The hand of a wafer robot swivels on this post at the end of the forearm, through a crossed roller bearing of 20 × 36 × 8 mm. Measured up from the forearm's underside, the aluminium forearm offers a reamed hole of 19.97 mm from 0 to 25 mm, ending in a 27 mm boss that carries the bearing's inner ring at 25 to 33 mm; above the ring the turning wrist pulley leaves a bore of 24 mm, which the hand closes at 39 mm. The heaviest hand weighs about 4 kg with its wafers, centred some 110 mm from the joint, so it tips the post with 4 × 9.8 × 0.11 = 4.3 N·m, in vacuum down to 1 Pa; 180 posts are needed a year.

The post must hold the inner ring without play and stay clear of everything that turns. Strength doesn't size it: 4.3 N·m on a 20 shaft, 785 mm³, is 5.5 MPa. The bearing's bore does.

I turn it from 304 bar, which needs no coating in vacuum and is nearly three times as stiff as aluminium, so the hand droops less.

- **Shaft:** 20.012 over its whole 33. One diameter gives a light press in the bearing and a firm one, 0.042, in the forearm's 19.97 hole. A chamfer of 0.5 starts it.
- **Head:** 23 across and 5 high. It traps the inner ring against the forearm's boss, so the bearing needs no nut or clip on this side. It leaves 0.5 all round in the pulley's 24 bore and 1 under the hand.

Pressed home, the post ends flush with the forearm's underside.

CAD program (CadQuery, mm):

```python
"""Wrist post, upright; z = 0 lies 20 above the forearm's underside."""

import cadquery as cq

FORE_FLOOR = 20
LINK_RISE = 19

BEARING_BORE = 20
BEARING_WIDTH = 8
BEARING_Z = 5
SHAFT_FIT = 0.012
POST_SHOULDER = 3

shaft = (BEARING_BORE + SHAFT_FIT) / 2
shoulder = (BEARING_BORE + POST_SHOULDER) / 2
bearing_top = BEARING_Z + BEARING_WIDTH
top = LINK_RISE - 1

post = (
    cq.Workplane("XZ")
    .polyline([
        (0, -FORE_FLOOR),
        (shaft - 0.5, -FORE_FLOOR),
        (shaft, 0.5 - FORE_FLOOR),
        (shaft, bearing_top),
        (shoulder, bearing_top),
        (shoulder, top),
        (0, top),
    ])
    .close()
    .revolve(360, (0, 0), (0, 1))
)

result = post
```
